We need the middle shaft of a small two-stage gearbox, two a year. It turns in two ball bearings, each with a 9.525 mm bore and 7.14 mm wide. Take the inner face of the left bearing as zero; the facing side of the right one is at 25.4 mm. The shaft must slide into both by hand and must not stick out past their far sides.

Two gears, each 12.6 mm long, fill the space between the bearings. Both have hexagonal bores 9.7 mm across flats and slide on from the ends. One gear takes the torque in and the other hands it on: 8.6 N m with the motor stalled. The second gear then pushes sideways with about 1,050 N, 19 mm from zero. The first pushes with about 295 N, 6.5 mm from zero, at 70° to the second's push when the shaft turns one way and at 150° when it turns the other. Free speed is 1,490 rpm, in grease.

Hexagonal gear bores call for hexagon bar, 9.525 mm across flats, and that leaves only the ends to turn. The hexagon is 25.2 mm long, equal to the two gears, so the shaft floats about 0.2 mm between the bearings.

Each end is turned to a 9.505 mm journal, 7 mm long. It slides into the 9.525 mm bore and stops short of the bearing's far side. The corners of the hexagon form the shoulders, so no rings or grooves are needed.

On the inscribed circle, 8.6 N m gives 51 MPa in torsion. The second gear's sideways push, about 10 mm from the nearer bearing's centre and 22.5 mm from the other, gives 7.3 N m. The first gear's push adds 0.9 N m there, at 70° to it in the worse direction: together 7.6 N m, or 90 MPa in bending. 42CrMo4 has plenty in hand for both, and for the shocks of a wheel catching.

CAD program (build123d, mm):

```python
"""Cluster shaft."""

from build123d import *

INCH = 25.4
LEAD_IN = 0.4
R6 = (0.375 * INCH, 0.875 * INCH, 7.14, 14.5, 24.6)
SHAFT_FIT = 0.02
GEAR_LENGTH = 12.6
CLUSTER_HEX = R6[0]
HEX_LENGTH = 2 * GEAR_LENGTH


def half_section(points):
    """Half the section of a round piece, from (radius, height) points."""
    with BuildSketch(Plane.XZ) as sketch:
        Polygon(*points, align=None)
    return sketch.sketch


def hexagon(across_flats, z=0):
    """A corner points to +x."""
    with BuildSketch(Plane.XY.offset(z)) as sketch:
        RegularPolygon(across_flats / 2, 6, major_radius=False)
    return sketch.sketch


def solid_section(outside):
    return half_section([(0, outside[0][1]), *outside, (0, outside[-1][1])])


def hex_shaft_profile(hex_size, start, end):
    """Journals from start and to end; the hexagon between them begins at 0."""
    r, corner = (hex_size - SHAFT_FIT) / 2, hex_size * 0.6
    return [(r - LEAD_IN, start), (r, start + LEAD_IN), (r, 0), (corner, 0), (corner, HEX_LENGTH), (r, HEX_LENGTH), (r, end - LEAD_IN), (r - LEAD_IN, end)]


CLUSTER_SHAFT = hex_shaft_profile(CLUSTER_HEX, -7, HEX_LENGTH + 7)

with BuildPart() as part:
    revolve(solid_section(CLUSTER_SHAFT), Axis.Z)
    extrude(hexagon(CLUSTER_HEX), 2 * HEX_LENGTH, both=True, mode=Mode.INTERSECT)

result = part.part
```
